A servo's output shaft carries the horn at its top and turns a position sensor at its bottom. Depths are below the case roof's outer face.

- Horn: 20-tooth spline, 4.8 mm across, 3.6 mm above the roof; M2 screw in the end. Roof hole 5.1 mm.
- Ball bearings: 4 x 8 x 2 at depths 1 to 3; 2 x 6 x 2.5 at 11.8 to 14.3, which must slide on.
- Steel gear at 3.0 to 6.2: hole 3.8 H7, flat 1.45 mm from the axis. It must hold when a horn is pulled off.
- Sensor rotor at 14.7 to 17.9: hole 1.98 mm, flat 0.48 mm from the axis, on the gear flat's side. No lost motion.
- Wheels pass 1.5 mm from the axis at 6.5 to 10.9.
- Stall 0.45 N m. The lower bearing then carries 45 N, or about 100 N if the gear jams on its end stop.
- 60,000 a year.

Bearings, gear and sensor all go on from the tail, so the diameters only grow toward the spline: 2, 2.8, 3.825, 4 and 4.8 mm.

Brass rod can be drawn with the spline's section, so no teeth are cut. The grooves are 4.1 mm across at their roots, and turning the bearing seat to 4.004 mm removes them completely. What is left of the spline is the bearing's shoulder.

The gear seat is 3.825 mm h6, 0.005 to 0.025 mm tight in its hole. The tail is 1.996 mm: it slides through the lower bearing and presses into the sensor. Both flats lie on one side and can be milled in one holding, which ties the sensor's angle to the gear. A cone at the tip leads it in. The M2 thread is 3.5 mm deep.

The weak spot is the 2.8 mm neck, kept 0.1 mm clear of the passing wheels. At 45 N it bends to about 143 MPa; a jam on the end stop gives about 320 MPa, near yield, and has to be tested.

The part in CadQuery (millimetres):

```python
"""Output shaft. One piece from the spline to the potentiometer: both journals run true, and its two flats clock the wiper to the gear.

The spline points up. z counts from the base of the case, so the roof's outer face is at z = 34 and a depth is 34 - z."""

import math
import cadquery as cq

HEIGHT = 34
ROOF = 1
BEARING_PRESS = 0.004
DECK_TOP = 21.7
WHEEL_WIDE = 1
WHEEL_4_WIDE = 2
WHEEL_GAP = 0.2
OUTPUT_PLAY = 0.1
PAD_HIGH = 0.2
GEAR_1_Z = DECK_TOP + PAD_HIGH
GEAR_4_Z = GEAR_1_Z + 3 * (WHEEL_WIDE + WHEEL_GAP)
OUTPUT_WHEEL_Z = GEAR_4_Z + WHEEL_4_WIDE + WHEEL_GAP + OUTPUT_PLAY
FIT = 0.05
LEAD_IN = 0.15
SPLINE_D, SPLINE_ROOT, SPLINE_TEETH, SPLINE_LAND, SPLINE_TOP, SPLINE_CHAMFER = 4.8, 4.1, 20, 3, 37.6, 0.35  # for a 20-tooth servo horn
HORN_THREAD, HORN_PITCH, HORN_DEEP, HORN_DRILL_DEEP, HORN_SINK = 2, 0.4, 3.5, 4.3, 2.3  # M2 horn screw
UPPER_BORE = 4
UPPER_WIDE = 2
LOWER_BORE = 2
UPPER_BEARING_Z = HEIGHT - ROOF - UPPER_WIDE
SPLINE_FOOT = UPPER_BEARING_Z + UPPER_WIDE
SEAT_D, SEAT_FLAT, SEAT_PRESS = 3.8, 1.45, 0.025  # the output wheel's seat; its grip also keeps the shaft in when a horn is drawn off
SPINDLE_D, SPINDLE_Z = 2.8, 22.5  # where the shaft passes the wheels beside it
TAIL_Z, TAIL_TIP, TAIL_CONE, TAIL_FLAT, TAIL_FLAT_TOP = 16.4, 0.8, 0.6, 0.5, 19.6


def polar(radius, angle):
    return radius * math.cos(angle), radius * math.sin(angle)


def spline_outline():
    step = 360 / SPLINE_TEETH
    corners = [(SPLINE_D, -SPLINE_LAND / 2), (SPLINE_D, SPLINE_LAND / 2), (SPLINE_ROOT, (step - SPLINE_LAND) / 2), (SPLINE_ROOT, (step + SPLINE_LAND) / 2)]
    return [polar(d / 2, math.radians(k * step + a)) for k in range(SPLINE_TEETH) for d, a in corners]


def turned(*corners):
    """A solid of revolution about z from (diameter, z) corners."""
    return cq.Workplane("XZ").polyline([(d / 2, z) for d, z in corners]).close().revolve(360, (0, 0, 0), (0, 1, 0))


def shaft_outline():
    """(diameter, z) from the tail up to the spline: a slip fit in the lower bearing, press fits in the wheel and the upper bearing."""
    tail, seat_d, journal, step = LOWER_BORE - BEARING_PRESS, SEAT_D + SEAT_PRESS, UPPER_BORE + BEARING_PRESS, UPPER_BEARING_Z + FIT
    return [(TAIL_TIP, TAIL_Z), (tail, TAIL_Z + TAIL_CONE), (tail, SPINDLE_Z), (SPINDLE_D, SPINDLE_Z + (SPINDLE_D - LOWER_BORE) / 2), (SPINDLE_D, OUTPUT_WHEEL_Z),
            (seat_d - 2 * LEAD_IN, OUTPUT_WHEEL_Z), (seat_d, OUTPUT_WHEEL_Z + LEAD_IN), (seat_d, step), (journal, step + LEAD_IN), (journal, SPLINE_FOOT)]


core = HORN_THREAD - HORN_PITCH
part = cq.Workplane("XY", origin=(0, 0, SPLINE_FOOT)).polyline(spline_outline()).close().extrude(SPLINE_TOP - SPLINE_FOOT)
tip = SPLINE_D - 2 * SPLINE_CHAMFER - 0.1
part = part.cut(turned((tip, SPLINE_TOP), (SPLINE_D + 1, SPLINE_TOP - SPLINE_CHAMFER - 0.55), (SPLINE_D + 1, SPLINE_TOP)))
part = part.union(turned((0, TAIL_Z), *shaft_outline(), (0, SPLINE_FOOT)))
# The wheel drives the upper flat; the lower one is pressed into the potentiometer's rotor
for flat, low, high in ((SEAT_FLAT, OUTPUT_WHEEL_Z, UPPER_BEARING_Z + FIT), (TAIL_FLAT, TAIL_Z, TAIL_FLAT_TOP)):
    part = part.cut(
        cq.Workplane("XY", origin=(-(SPLINE_D + flat) / 2, 0, low)).rect(SPLINE_D - flat, 2 * SPLINE_D).extrude(high - low)
    )
floor = SPLINE_TOP - HORN_DRILL_DEEP
part = part.cut(
    turned((0, SPLINE_TOP), (0, floor - 0.3 * core), (core, floor), (core, SPLINE_TOP - HORN_DEEP), (HORN_THREAD, SPLINE_TOP - HORN_DEEP),
           (HORN_THREAD, SPLINE_TOP - (HORN_SINK - HORN_THREAD) / 2), (HORN_SINK, SPLINE_TOP))
)

result = part
```
